An 18 x 18 mm opening in the floor of an outdoor camera housing lets the camera's lead be threaded through, and this cover then closes it from below around the 2.6 mm lead. From the opening's centre, the floor has holes for 2.9 mm tapping screws 15 mm ahead and behind, the housing ends 26 mm behind and 18 mm to the left, and a side plate that carries the housing begins 26 mm ahead. The lead passes in a rubber grommet made for a 5 mm hole in a 1.5 mm panel, nothing but the lead's pull loads the cover, and ten are needed a year.

A flat cover is enough here, because the opening faces down when the camera is level, and rain does not stand on it. The grommet asks for a 1.5 mm panel, so I laser-cut the cover from 1.52 mm 5052 sheet; no bend is needed.

At 40 x 30 mm it laps the opening by 11 mm at the screw ends and by 6 mm at the sides, and stays inside the housing's edge and clear of the side plate. The 5 mm grommet hole sits in the middle. The two screw holes are 3.2 mm, which gives the 2.9 mm screws a little play.

The corners have a 3 mm radius. The plate is tumbled to take off the cut edges, and 5052 needs no coating outdoors.

The part in CadQuery (millimetres):

```python
"""Connector plate."""

import cadquery as cq

SHEET = 1.52
SIDES = (-1, 1)  # behind, ahead
LEAD_PLATE = (40, 30)
LEAD_PLATE_SCREW = 15

plate = (
    cq.Workplane("XY")
    .rect(*LEAD_PLATE)
    .extrude(SHEET)
    .edges("|Z")
    .fillet(3)
)
plate = plate.cut(cq.Workplane("XY").circle(5 / 2).extrude(SHEET))
plate = plate.cut(
    cq.Workplane("XY")
    .pushPoints([(s * LEAD_PLATE_SCREW, 0) for s in SIDES])
    .circle(3.2 / 2)
    .extrude(SHEET)
)

result = plate
```
